The indicator on top of a valve shows open or shut by coloured marks on its sides. Each valve has two yellow marks and two black ones of the same shape: 6,000 a year in yellow, as many again in black. They go on by hand, without tools or glue, and must stay on when hosed down.

Measure from the indicator's axis and lower rim. Each mark's seat is a slot 8.1 mm wide at the rim and 8.6 mm at the top, its floor 17.4 mm out at the rim and leaning in by 0.7° toward the top. Above, the slot turns inward over a ledge 19.5 mm up; the ledge ends 13.4 mm from the axis, at a pocket 0.7 mm deep and 2 mm long. At the rim, the skirt's inner face is 15.3 mm out. Only 2 mm is free below the rim.

With no screws or glue allowed, the flag is a clip. It is moulded in ABS, which flexes enough to snap on and takes both colours in one mould.

A 1.6 mm front plate covers the slot and leans with it. Arms 1.2 mm thick wrap over the ledge and under the rim. Each ends in a 0.6 mm barb: the upper drops into the pocket, the lower catches behind the skirt. The barbs stand 0.05 mm beyond their edges, so the clip sits without rattling much. Flared noses ride over the edges as the flag is pushed straight in.

The lower arm leaves 0.8 mm of the 2 mm below the rim. The flag is 8 mm wide, 0.1 mm less than the slot at the rim and 0.6 mm less at the top. It is moulded on its side, so that the barbs are part of the outline and need no slides.

The part in CadQuery (millimetres):

```python
"""Flag. A clip that shows how the disc stands: x outward, y up the indicator, z across."""

import math
import cadquery as cq

KNOB_H = 20
KNOB_DRAFT = 0.7
FLAG_W, FLAG_X, FLAG_T = 8, 17.4, 1.6
FLAG_SUNK, FLAG_BARB, FLAG_ARM, FLAG_NOSE, FLAG_CATCH = 0.5, 0.6, 1.2, (2.8, 0.7), (15.3, 13.4)  # how a flag clips on


def lean(degrees):
    return math.tan(math.radians(degrees))


low, high, x, top = 0, KNOB_H - FLAG_SUNK, FLAG_X, FLAG_X - KNOB_H * lean(KNOB_DRAFT)
(foot, head), (nose, flare) = (catch - 0.05 for catch in FLAG_CATCH), FLAG_NOSE
section = cq.Wire.makePolygon(
    [
        cq.Vector(*point)
        for point in (
            (x, low), (foot, low), (foot, low + FLAG_BARB), (foot - 0.4, low + FLAG_BARB),
            (foot - nose, low - flare), (foot - nose, low - FLAG_ARM), (x + FLAG_T, low - FLAG_ARM),
            (top + FLAG_T, high + FLAG_ARM), (head - nose, high + FLAG_ARM), (head - nose, high + flare),
            (head - 0.4, high - FLAG_BARB), (head, high - FLAG_BARB), (head, high), (top, high),
        )
    ],
    close=True,
)
section = section.fillet2D(1, sorted(section.Vertices(), key=lambda v: v.X)[-2:])
flag = cq.Workplane("XY").add(section).toPending().extrude(FLAG_W, taper=0.5)

result = flag
```
